Please design the bracket that joins two 20 x 20 mm T-slot profiles in their inside corner. Take the line where the two mounting planes meet as datum.

- Each plane has a slot on its centre line, running away from the datum: mouth 6.2 mm, lips 1.5 mm, floor 5.5 mm deep.
- One M4 x 8 button screw per leg (head 7.6 x 2.2 mm, no washer) enters a nut in the slot. Its axis must be able to stand 10 mm from the datum and shift at least 2 mm.
- Keep 10 mm of slot mouth free for the nut.
- Centre each leg within 0.25 mm.
- Load: 870 N square to either leg at its screw, up to 12 mm out.
- Stay within 20 mm each way and 10 g.
- Allow for a push-on cover, drawn later.

Indoor use. We need 200,000 a year, without machining, from a tool that opens in one straight line.

The load puts 870 x 12 = 10.4 Nm on a leg. A plain 4 mm aluminium angle would see about 310 MPa beside its screw opening, above the 160 MPa yield of A380. Two side gussets, 1.5 mm thick at the slope, bring that to about 155 MPa, only just under the yield, and leave the middle open for the heads.

Pressure die casting forms everything without machining. The die opens along the mitre, so both mounting faces stay square without draft. Each opening is 4.8 x 6.5 mm at the seat and slopes toward the heel below it, because a straight inner end would lock in the die.

The 4 mm leg keeps the screw tip 1.5 mm off the slot floor. Two pairs of tabs per face, 5.9 mm across, centre the leg within 0.15 mm and leave 11.9 mm between them for the nut. At 1.2 mm high they stay within the lips. A shallow groove in each gusset, open at the slope, can take the tongue of a cover.

The model, in build123d:

```python
"""Bracket."""

from math import radians, tan
from build123d import *

LEG = 18
WIDTH = 18  # lies on the face of a profile with slot B6
LEG_THICK = 4
GUSSET = 1.5  # at the sloping edge
OPENING_LENGTH = 6.5
OPENING_WIDTH = 4.8  # at the seat: clears M4 (ISO 273, coarse) on the centre line of slot B6
OPENING_START = 7.5  # from the heel: the screw can stand half a grid from the corner
OPENING_MIDDLE = OPENING_START + OPENING_LENGTH / 2
OPENING_R = 0.7
OPENING_FLARE = 4  # longer by this at the mounting face, which cores out the heel
NECK_DEPTH = 0.25  # of the narrowest place under the seat, at mid-length
NECK_TILT = 6  # leaves a lip of 0.6 at the inner end and none at the outer
TAB_SPAN = 5.9
TAB_HEIGHT = 1.2
TAB_THICK = 1.3
TAB_LENGTH = 2.5
TAB_RAMP = 1.3  # run of the outer end, so that it leaves the die
TAB_STARTS = (0.8, 15.2)  # from the heel: the nut lies between them
GROOVE_WIDTH = 2  # at its mouth; takes the tongue of a cover
GROOVE_LENGTH = 4.6
GROOVE_DEPTH = 0.5
GROOVE_END_R = 0.75
GROOVE_RIM_R = 0.25
HEEL_R = 0.6
SHOULDER_R = 1
POCKET_R = 0.8  # least inside corner of an aluminium die casting
EDGE_R = 0.2
OUTER_DRAFT = 1.5
INNER_DRAFT = 2
LEG_DRAFT = 3  # on the sides of openings and tabs, square to the leg: 2 along the die's pull
SLOPE_MIDDLE = (LEG + LEG_THICK) / 2
SLOPE = Plane((SLOPE_MIDDLE, 0, SLOPE_MIDDLE), x_dir=(1, 0, -1), z_dir=(1, 0, 1))
MITRE = Plane((0, 0, 0), z_dir=SLOPE.x_dir)
NECK = Plane(Pos(OPENING_MIDDLE, 0, LEG_THICK - NECK_DEPTH) * Rot(Y=-NECK_TILT))


def side_outline():
    """A right triangle with square leg ends."""
    with BuildSketch() as outline:
        Polygon((0, 0), (LEG, 0), (LEG, LEG_THICK), (LEG_THICK, LEG), (0, LEG), align=None)
        fillet(vertices().group_by(lambda v: v.X + v.Y)[0], HEEL_R)
        fillet(vertices().group_by(lambda v: v.X + v.Y)[-1], SHOULDER_R)
    return outline.sketch


def grooves():
    """The cover groove in both gussets, drafted on floor and flanks."""
    with BuildPart() as room:
        with BuildSketch(SLOPE):
            Rectangle(GROOVE_WIDTH, WIDTH - 2 * (GUSSET - GROOVE_DEPTH))
        extrude(amount=GROOVE_LENGTH, both=True)
        draft(faces().sort_by(Axis(SLOPE.location))[1:-1], SLOPE, -INNER_DRAFT)
        fillet(edges().filter_by(Axis.Y), GROOVE_END_R)
        floors = faces().sort_by(Axis.Y)
        fillet(floors[0].edges() + floors[-1].edges(), EDGE_R)
    return room.part


def pocket():
    """The room for the screw heads, between the legs and the gussets."""
    with BuildPart() as room:
        with BuildSketch(Plane.XZ), Locations((LEG_THICK, LEG_THICK)):
            Rectangle(LEG, LEG, align=Align.MIN)
        extrude(amount=WIDTH / 2 - GUSSET, both=True)
        draft(faces().filter_by(Axis.Y), SLOPE, -INNER_DRAFT)
        fillet(edges(), POCKET_R)
        add(grooves())
        fillet(edges(Select.NEW), GROOVE_RIM_R)
    return room.part


def openings():
    """The screw opening in both legs. From its neck it widens to the mounting face and to the seat."""
    with BuildPart() as room:
        with BuildSketch(NECK) as neck:
            RectangleRounded(OPENING_LENGTH, OPENING_WIDTH, OPENING_R)
        with BuildSketch(), Locations((OPENING_MIDDLE - OPENING_FLARE / 2, 0)):
            RectangleRounded(OPENING_LENGTH + OPENING_FLARE, OPENING_WIDTH + 2 * LEG_THICK * tan(radians(LEG_DRAFT)), OPENING_R)
        loft()
        extrude(neck.sketch, amount=LEG_THICK / 2, taper=-LEG_DRAFT)
        mirror(about=MITRE)
    return room.part


def tabs():
    """The locating tabs on both mounting faces."""
    with BuildPart() as tab:
        with BuildSketch(Plane.XZ):
            Polygon((0, 0), (0, -TAB_HEIGHT), (TAB_LENGTH - TAB_RAMP, -TAB_HEIGHT), (TAB_LENGTH, 0), align=None)
        extrude(amount=TAB_THICK / 2, both=True)
        draft(faces().filter_by(Axis.Y), Plane.XY, -LEG_DRAFT)
        fillet(edges() - edges().group_by(Axis.Z)[-1], EDGE_R)
    with BuildPart() as pattern:
        with Locations([(start, side * (TAB_SPAN - TAB_THICK) / 2) for start in TAB_STARTS for side in (1, -1)]):
            add(tab.part)
        mirror(about=MITRE)
    return pattern.part


with BuildPart() as bracket:
    # Wedge, drafted toward the heel
    with BuildSketch(Plane.XZ):
        add(side_outline())
    extrude(amount=WIDTH / 2, both=True)
    draft(faces().filter_by(Axis.Y), SLOPE, -OUTER_DRAFT)
    fillet(edges(), EDGE_R)

    # Pocket and cover grooves, with a rounded rim
    add(pocket(), mode=Mode.SUBTRACT)
    fillet(edges(Select.NEW), EDGE_R)

    add(openings(), mode=Mode.SUBTRACT)
    add(tabs())

result = bracket.part
```
